A servo opens the cargo hooks of a drone by pushing a sprung steel slide. Design the piece between them. One per drone, 100 a year.

Datum: the servo's shaft axis. The servo turns 180° and gives 1 N m steadily. Its metal horn has a hub 8.4 mm across and an arm 6.4 mm wide, ending 12.4 mm from the axis, with M3 threads on the axis and 9 mm out.

The slide has an upright flat tab, 15.5 mm wide, that overlaps both the horn and your piece. It must be pushed 10 mm and may spring back only as the servo returns. You may set the tab's rest position, but keep it close to the shaft. The tab must never touch the horn. With a full box hanging, it resists with about 85 N. No grease: the rack is open to dust and rain.

A round eccentric turns half a revolution into a smooth push, with the servo at dead centre at both ends, so the slide can't drive it back. For a 10 mm stroke the disc's centre lies 5 mm off the shaft.

The horn sets the radius. On its near side the disc must cover the 4.2 mm radius of the hub, so it needs at least 9.2 mm. I take 9.5 mm: the tab rests 4.5 mm from the axis and clears the hub by 0.3 mm. On the far side the disc reaches 14.5 mm and covers the arm's end.

I mill it from acetal, which slides on steel without grease and takes up no water worth mentioning. At mid-stroke the push takes 85 N × 5 mm = 0.4 N m, and rubbing at a friction of 0.2 adds 0.2 N m. The servo's 1 N m covers both.

The disc is 4 mm thick. Two 3.2 mm holes match the horn's threads, so two screws carry the torque.

CAD program (CadQuery, mm):

```python
"""Release cam. An eccentric on the servo's horn: 0.6 N m moves the slide under 10 kg."""

import cadquery as cq

HUB_HOLE_D = 3.2
STROKE = 10
CAM_R = 9.5
CAM_T = 4
HORN_ARM = 9

CAM_HOLES = [(0, 0), (0, -HORN_ARM)]

cam = (
    cq.Workplane("XY")
    .center(0, -STROKE / 2)
    .circle(CAM_R)
    .extrude(CAM_T)
)
holes = (
    cq.Workplane("XY")
    .pushPoints(CAM_HOLES)
    .circle(HUB_HOLE_D / 2)
    .extrude(CAM_T)
)

result = cam.cut(holes)
```
